Our reaction chamber has a swinging door of 6 mm tinted acrylic, and it needs a handle that doesn't catch sleeves or tubes: no more than 5 mm in front of the door's face.

The door has a 48 mm round hole for it; take the outer face and the hole's axis as datum. Behind the door, a frame flange begins 30 mm from the axis, and there are 20 mm of free depth. A magnet holds the door shut, and it takes about 15 N at the handle to open it. Users wear gloves, come from any side, and leave traces of DMF. The hole must be closed to splashes. Acrylic cracks at point loads, so avoid them. 50 a year.

With only 5 mm allowed in front, the grip has to lie inside the door. I make a round cup that fingers hook into from any side, turned from 6061 bar and anodised black. DMF doesn't harm it.

The mouth is 38 mm wide and opens behind its lip to 44 mm, so there is a 3 mm undercut all round to pull on. The lip's rear edge lies just where the fingers pull, and a square one can cut a glove that carries DMF: I round it to 0.5 mm, which leaves 2.5 mm of flat undercut. From the front the cup is 14.5 mm deep. A closed floor, 2.5 mm thick, keeps splashes in the chamber.

Outside, the cup is 47.7 mm across and reaches 14 mm behind the door's face, which passes the frame flange by 6 mm. A 57 mm flange lies on the acrylic and stands out 3 mm, with a sloped edge.

The flange is bonded, with no screw holes to start cracks. Its ring has 740 mm², so 15 N is only 0.02 MPa on average. The undercut is bored from the front, and the outside is turned in a second chucking.

The part in build123d (millimetres):

```python
"""Door pull."""

from build123d import *

PULL_D = 57
PULL_HOLE = 48
PULL_RIM = 3
PULL_DEEP = 14


def turned(*profile):
    """Revolves an outline of (diameter, z) about z; a third number rounds that corner."""
    with BuildSketch(Plane.XZ) as section:
        Polygon(*[(p[0] / 2, p[1]) for p in profile], align=None)
        for d, z, radius in (p for p in profile if len(p) == 3):
            fillet(section.vertices().sort_by_distance((d / 2, z))[0], radius)
    revolve(section.sketch, Axis.Z)


PULL_MOUTH, PULL_LIP, PULL_CUP, PULL_FLOOR = 38, -1, 44, 2.5  # the fingers hook in behind the mouth
PULL_ROUND = 0.5  # radius of the lip's rear edge, which would cut gloves if square

cup = PULL_HOLE - 0.3
with BuildPart() as pull:
    turned((0, -PULL_DEEP), (cup - 2, -PULL_DEEP), (cup, 1 - PULL_DEEP), (cup, 0), (PULL_D, 0), (PULL_D, 1), (PULL_D - 4, PULL_RIM), (PULL_MOUTH + 2, PULL_RIM), (PULL_MOUTH, PULL_RIM - 1), (PULL_MOUTH, PULL_LIP, PULL_ROUND), (PULL_CUP, PULL_LIP),
           (PULL_CUP, PULL_FLOOR - PULL_DEEP), (0, PULL_FLOOR - PULL_DEEP))

result = pull.part
```
